Residents will grab the robot's arms. Design the shaft that carries one arm and links it to its servo; with two arms to a robot, that is 2,000 a year.

Positions run along the axis from the shoulder bracket's face, outward positive. Two 6000 bearings (10 × 26 × 8 mm) sit at -9 to -1 and -29 to -21. Their inner rings are a press fit, their outer rings slide. The servo's coupler has a 10 mm bore, slips on from the inner end at -43 and covers 9.5 mm, with an M4 set screw at -38. The arm's hub has a 10 mm bore with a flat 9 mm across, from +10 to +32. A 3 mm spring pin through the shaft at +14, parallel to the flat, turns it by a slot in its inner end, and an M4 × 12 screw with a 0.8 mm washer holds it on through 2.5 mm of plastic.

The servo gives 0.8 N m. Someone may also tug with 50 N, in any direction, at the arm's tip, which lies 162 mm from the axis and at +105.

Bending decides the strength. The arm's tip is 186 mm from the pin's hole, so the worst tug bends the shaft there by 50 × 0.186 = 9.3 N m. A 10 mm shaft keeps about 48 mm³ of section modulus at the hole, which makes some 190 MPa. C45 steel bears that with room to spare, which mild steel would not.

It is turned from bar. A 13 mm collar fills the 12 mm between the bearings, and each inner ring is pressed against it from its own end. Only 8.5 mm beside the collar has the press size, 10.01 mm. The rest is 9.98 mm, so bearing, coupler and hub slide over it freely.

A flat at the inner end, from -43 to -33, gives the set screw a seat. A second one, from +3 to the outer end, lets the arm go on only one way round; the 3 mm cross hole at +14 takes the torque. The outer end is tapped M4, 10.5 mm deep, for the 8.7 mm of screw that reaches it.

The model, in CadQuery:

```python
"""Shoulder shaft."""

import cadquery as cq

TIGHT = 0.01
SLIP = 0.02  # the shaft's ends are so much thinner, and bearings, coupler and hub slide over them
SHAFT_D, SHAFT_COLLAR, SHAFT_FLAT, SHAFT_TAP = 10, 13, 9, 10.5
BEARING_W = 8
BEARING_AT = (-9, -29)
SEAT_L, SEAT_LEAD = BEARING_W + 0.5, 0.5  # only the seats beside the collar have the press size; a cone leads up to each
SHOULDER_ENDS = (-43, 32)
SHOULDER_FLATS = [(3, SHOULDER_ENDS[1]), (SHOULDER_ENDS[0], -33)]
CROSS_PIN = 3
CROSS_PIN_AT = 14


def spun(*points):
    """A solid of revolution about z through corners (r, z)."""
    return cq.Workplane("XZ").polyline(points).close().revolve(360, (0, 0), (0, 1))


PITCH = {2.5: 0.45, 3: 0.5, 4: 0.7, 5: 0.8, 6: 1}
TAP_RUN_OUT = 3  # a blind hole is drilled so much deeper than its thread


def blind_thread(top, d, depth):
    core = (d - PITCH[d]) / 2
    drilled = top - depth - TAP_RUN_OUT
    return spun((0, top), (d / 2, top), (d / 2, top - depth), (core, top - depth), (core, drilled), (0, drilled - 0.6 * core))


LEAD_IN = 0.5


def journal(length):
    """One end of a shaft as (radius, distance from the collar): the bearing's seat, and past it a smaller size over which the bearing slides."""
    seat, free, c = (SHAFT_D + TIGHT) / 2, (SHAFT_D - SLIP) / 2, LEAD_IN
    return [(seat, 0), (seat, SEAT_L), (free, SEAT_L + SEAT_LEAD), (free, length - c), (free - c, length)]


def stub_shaft(ends, flats):
    """A shaft with a collar between its two bearings, flats for the coupler's set screw and the arm's hub, and a tapped end."""
    (low, high), r, collar = ends, SHAFT_D / 2, SHAFT_COLLAR / 2
    inner, outer = BEARING_AT[1] + BEARING_W, BEARING_AT[0]
    shaft = spun((0, low), *[(radius, inner - run) for radius, run in reversed(journal(inner - low))], (collar, inner),
                 (collar, outer), *[(radius, outer + run) for radius, run in journal(high - outer)], (0, high))
    flat_x = SHAFT_FLAT - r
    for z0, z1 in flats:
        shaft = shaft.cut(cq.Workplane(origin=(flat_x, -r, z0)).box(SHAFT_D - flat_x, SHAFT_D, z1 - z0, centered=False))
    return shaft.cut(blind_thread(high, 4, SHAFT_TAP))


cross_pin = cq.Workplane("XZ", origin=(0, 0, CROSS_PIN_AT)).circle(CROSS_PIN / 2).extrude(SHAFT_D, both=True)

result = stub_shaft(SHOULDER_ENDS, SHOULDER_FLATS).cut(cross_pin)
```
